We need the adapter between the robot's tool flange and the upright bracket that holds the spray gun.

Set zero at the centre of the flange face, z toward the gun. The flange has a 40 mm pilot, 6 mm high behind the face, four M5 threads on a 31.5 mm circle at 45°, and a 5 mm dowel on the x axis at 15.75 mm, standing 5 mm out. A fixed ring lies 5 mm behind the face and must not be touched.

The bracket stands at z = 12 mm, from x = −32 to −20 and 34 mm wide, with two M5 threads in its end at x = −26, y = ±9. The gun begins at z = 14 mm over the flange's centre, so nothing may stand up there.

Allow for 100 N at the bracket's far end, z = 88 mm. Paint and thinner get on it. 300 a year.

Both joints have to be reached by screws, yet neither side has room for their heads. So the plate is 15 mm thick, from z = −3 to 12, and every head is sunk 6 mm. The four flange screws go in from the gun's side. The two bracket screws go in from the back and are fitted on the bench first.

The plate is milled from 6061 flat bar, which is light on the wrist and needs no tooling. A recess 40 mm across and 3 mm deep fits over the pilot and centres the plate, and a reamed 5 mm hole sets its angle. The rim round the recess ends 2 mm short of the fixed ring.

100 N at 88 mm make 8.8 N m. Counting only a 29 × 9 mm section at the bracket screws, that gives 22 MPa, far below the alloy's strength.

The plate is 48 mm wide with 8 mm corners, and runs from x = −34 to 59.

The model, in build123d:

```python
"""Gun plate."""

import math
from typing import NamedTuple
from build123d import *

STOCK = 2.5  # overrun of the cutters past a face
LEAD_IN = 0.5  # chamfer of every bore and spigot
PRESS = 0.015  # interference of a bearing's seat
PITCH = {2.5: 0.45, 3: 0.5, 4: 0.7, 5: 0.8, 6: 1, 8: 1.25, 10: 1.5}
CLEAR = {3: 3.4, 4: 4.5, 5: 5.5, 6: 6.6, 8: 9, 10: 11}
FRONT = (1, 0, 0)
LEFT = (0, 1, 0)
UP = (0, 0, 1)
DOWN = (0, 0, -1)
ON_END = (Align.CENTER, Align.CENTER, Align.MIN)


class Holes(NamedTuple):
    """Like holes: their mouths, the way that they open, and "drill", "tap", "blind" (tapped), "ream" or "sink" (flat-bottomed)."""
    at: list
    way: tuple
    d: float
    depth: float
    kind: str = "drill"
    pitch: float = 0


class Seat(NamedTuple):
    """A stepped bore: its mouth, the way that it opens, and (diameter, depth from the mouth) of each step."""
    at: tuple
    way: tuple
    steps: list


def facing(at, way):
    """The plane through at that looks along way."""
    return Plane(at, x_dir=(0, 1, 0) if abs(Vector(way).X) > 0.01 else (1, 0, 0), z_dir=way)


def bolt_circle(at, way, d, n, start=0):
    return [tuple(facing(at, way).from_local_coords(Vector(d / 2, 0).rotate(Axis.Z, start + 360 * k / n))) for k in range(n)]


class Reducer(NamedTuple):
    """A closed strain wave unit with crossed roller output bearing. z = 0 is the flange's input side; the output looks up."""
    od: float  # flange
    flange: float
    pcd: float
    screws: int
    thread: int
    body: float
    depth: float  # body below the flange
    out_z: float
    out_d: float
    out_pcd: float
    out_screws: int
    out_thread: int
    in_d: float
    in_z: float  # input end below the flange
    bore: float = 0  # hollow units
    in_pcd: float = 0
    stub: float = 0  # solid inputs: the keyed end, up to its shoulder
    spacer: float = 0  # between that shoulder and the wheel


UNIT_17_FLAT = Reducer(62, 4, 56, 10, 3, 50, 0, 25, 40, 24, 6, 4, 8, 8.5, stub=8)
UNIT_14 = Reducer(60, 4, 53.5, 6, 3, 45, 15, 25, 38, 29, 12, 3, 8, 38, stub=13, spacer=2)


class Hub(NamedTuple):
    """The hollow stub that carries a link's far side. z = 0 seats in the cheek; the journal points down."""
    flange: float
    thick: float
    pcd: float
    screws: int
    thread: int
    pilot: float
    pilot_length: float
    seal: tuple  # shaft, outside, width
    bearing: tuple
    face: float  # the link's side lies so far down
    bore: float

    @property
    def shoulder(self):
        return self.face + self.seal[2] + 1

    @property
    def end(self):
        return self.shoulder + self.bearing[2]


WRIST_HUB = Hub(58, 3, 49, 4, 3, 40, 6, (28, 38, 5), (25, 37, 7), 7, 16)


def support_seat(hub, at, lip):
    """Where a link takes seal and bearing on its left side; the lip stops the outer ring only."""
    return Seat(at, LEFT, [(hub.seal[1], hub.seal[2] + LEAD_IN), (hub.bearing[1] - PRESS, hub.end - hub.face), (hub.bearing[1] - 4.5, hub.end - hub.face + lip)])


FORE_SEAT_Y = 42
J5_OUT_Y = FORE_SEAT_Y + UNIT_17_FLAT.flange - UNIT_17_FLAT.out_z
WRIST_HALF = 35
WRIST_WALL = 5
J6_SEAT_X = 47
TOOL_PILOT = 40
TOOL_PCD = 31.5
TOOL_DOWEL = 5
WRIST_SUPPORT_SEAT = support_seat(WRIST_HUB, (0, WRIST_HALF, 0), WRIST_HALF + J5_OUT_Y - WRIST_WALL - WRIST_HUB.end + WRIST_HUB.face)
WRIST_NOSE_SEAT = Seat((J6_SEAT_X, 0, 0), FRONT, [(UNIT_14.body, UNIT_14.depth + 1), (26, J6_SEAT_X - 8)])
GUN_PLATE_X, GUN_PLATE_HALF, GUN_PLATE_Z = (-34, 59), 24, (-3, 12)  # the robot's controller keeps the wrist's bend (J5) within 112 degrees: further round, the plate's long end would meet the forearm
GUN_BRACKET_X = (-32, -20)
GUN_BRACKET_SCREWS = (-9, 9)


def turned(points):
    """The solid that a profile (r, z) sweeps about z."""
    with BuildPart() as solid:
        revolve(Plane.XZ * Face(Wire.make_polygon(points)), Axis.Z)
    return solid.part


def bore(*seats):
    """Bores each seat, with a lead-in at every step."""
    cuts = []
    for seat in seats:
        points = [(0, STOCK + 1), (seat.steps[0][0] / 2 + LEAD_IN, STOCK + 1)]
        for k, (d, depth) in enumerate(seat.steps):
            lead = min(LEAD_IN, (seat.steps[k - 1][0] - d) / 2 - 0.2) if k else LEAD_IN
            top = depth + (STOCK if k == len(seat.steps) - 1 and seat not in BLIND_SEATS else 0)
            points += [(d / 2 + lead, -(seat.steps[k - 1][1] if k else 0)), (d / 2, -(seat.steps[k - 1][1] if k else 0) - lead), (d / 2, -top)]
        cuts.append(facing(seat.at, seat.way).location * turned(points + [(0, -top)]))
    add(cuts, mode=Mode.SUBTRACT)


def drill(*patterns):
    """Drills, taps, reams or sinks each pattern. Threads stand at their major diameter."""
    cuts = []
    for holes in patterns:
        r, depth = holes.d / 2, holes.depth
        if holes.kind in ("blind", "ream"):
            pitch = holes.pitch or PITCH.get(holes.d)
            core, floor = (r - pitch / 2, depth + 3 * pitch) if holes.kind == "blind" else (r - 0.1, depth + 0.6)
            points = [(r, 0), (r, -depth), (core, -depth), (core, -floor), (0, -floor - core * math.tan(math.radians(20)))]
        elif holes.kind == "sink":
            points = [(r, 2 * STOCK), (r, -depth), (0, -depth)]
        else:
            points = [(r, 0), (r, -depth - STOCK), (0, -depth - STOCK)]
        tool = turned([(0, points[0][1]), *points])
        cuts += [facing(at, holes.way).location * tool for at in holes.at]
    add(cuts, mode=Mode.SUBTRACT)


BLIND_SEATS = [WRIST_SUPPORT_SEAT, WRIST_NOSE_SEAT]


def block(x, y, z, corner=0):
    """A milled block between the given limits, with round upright edges."""
    with BuildPart() as solid:
        with Locations((sum(x) / 2, sum(y) / 2, z[0])):
            Box(x[1] - x[0], y[1] - y[0], z[1] - z[0], align=ON_END)
        if corner:
            fillet(solid.edges().filter_by(Axis.Z), corner)
    return solid.part


TOOL_SCREWS = bolt_circle((0, 0, 0), UP, TOOL_PCD, 4, 45)
GUN_PLATE_SEAT = Seat((0, 0, GUN_PLATE_Z[0]), DOWN, [(TOOL_PILOT, -GUN_PLATE_Z[0])])
BRACKET_SPOTS = [(sum(GUN_BRACKET_X) / 2, y) for y in GUN_BRACKET_SCREWS]
GUN_PLATE_TOP_HOLES = [Holes([(*p, GUN_PLATE_Z[0]) for p in BRACKET_SPOTS], DOWN, 9.5, 6, "sink"), Holes([(*p, GUN_PLATE_Z[0]) for p in BRACKET_SPOTS], DOWN, CLEAR[5], GUN_PLATE_Z[1] - GUN_PLATE_Z[0]),
                       Holes([(TOOL_PCD / 2, 0, 0)], DOWN, TOOL_DOWEL, 6, "ream")]
GUN_PLATE_LOW_HOLES = [Holes([(x, y, GUN_PLATE_Z[1]) for x, y, _ in TOOL_SCREWS], UP, 9.5, 6, "sink"), Holes([(x, y, GUN_PLATE_Z[1]) for x, y, _ in TOOL_SCREWS], UP, CLEAR[5], GUN_PLATE_Z[1])]
BLIND_SEATS += [GUN_PLATE_SEAT]
GUN_PLATE_CORNER = 8

with BuildPart() as plate:
    add(block(GUN_PLATE_X, (-GUN_PLATE_HALF, GUN_PLATE_HALF), GUN_PLATE_Z, GUN_PLATE_CORNER))
    bore(GUN_PLATE_SEAT)
    drill(*GUN_PLATE_TOP_HOLES, *GUN_PLATE_LOW_HOLES)

result = plate.part
```
